- Glass slides, 76 x 26 mm and up to 1.2 mm thick, are pushed sideways from three magazines into a sloping chute. This part stops them on the far side and squares them up.
- Datum: chute centre line; heights from the underside of a slide lying in the chute; lengths uphill from the lowest magazine's middle.
- Magazines at 0, 100 and 200 mm.
- Slides arrive with their underside at 9.7 mm. The pusher stops with the slide's far edge 12.5 mm beyond the centre line.
- The chute's far edge is at 14 mm, its bank 3 mm high. A side panel stands at 23 mm.
- A flat clear cover, from −78 to 240 mm, needs support along this side.
- Two M3 screws hold the cover. They go down into tapped holes in the deck, the plate that forms the bank, at −50 and 220 mm, 17.8 mm beyond the centre line.
- Slides weigh 6 g at most. 300 a year.

A plain bar does both jobs, stop and cover support. I saw it from 12 x 8 mm aluminium flat bar, which needs no machining but two holes.

Standing on the 3 mm bank, it reaches 15 mm. An arriving slide's top is at 10.9 mm, so the slide meets a full face and can't climb over. That face stands at 13.8 mm, 0.2 mm inside the chute's edge, so an arriving slide touches the wall and doesn't catch on the bank. The face is also 1.3 mm beyond the end of the push, so a slide is never squeezed. Once down in the chute, with its top at 1.2 mm, the slide lies below the wall, and the chute's edge guides it.

The length of 318 mm matches the cover and passes the highest slide's end at 238 mm. The 8 mm width leaves 1.2 mm to the side panel. Two 3.4 mm holes, 270 mm apart, let long screws clamp cover and wall to the deck together. The holes give the wall 0.2 mm of play each way, as much as it stands inside the chute's edge, so push it toward the chute while tightening the screws. That still leaves 1.1 mm beyond the end of the push.

The model, in CadQuery:

```python
"""Chute wall. It squares up the slide that the pusher throws, and keeps it from landing on the far bank.

x runs uphill, with the lowest magazine's middle at 320; y runs toward the far side, with the chute's centre line at -45.
z is the height above the underside of a slide lying in the chute.
"""

import cadquery as cq


def slab(x0, x1, y0, y1, z0, z1):
    return cq.Workplane("XY").box(abs(x1 - x0), abs(y1 - y0), abs(z1 - z0)).translate(
        ((x0 + x1) / 2, (y0 + y1) / 2, (z0 + z1) / 2)
    )


def grid(a, b):
    return [(p, q) for p in a for q in b]


CLEARANCE = {2: 2.4, 2.5: 2.9, 3: 3.4, 4: 4.5, 6: 6.6, 8: 9}
DECK_N = (-9, 3)
COVER_S, COVER_N, CHUTE_WALL_Y = (242, 560), DECK_N[1] + 12, (-31.2, -23.2)
COVER_HOLES = grid((270, 540), [sum(CHUTE_WALL_Y) / 2])

wall = slab(*COVER_S, *CHUTE_WALL_Y, DECK_N[1], COVER_N)
wall = (
    wall.faces(">Z")
    .workplane(origin=(0, 0, COVER_N))
    .pushPoints(COVER_HOLES)
    .hole(CLEARANCE[3])
)

result = wall
```
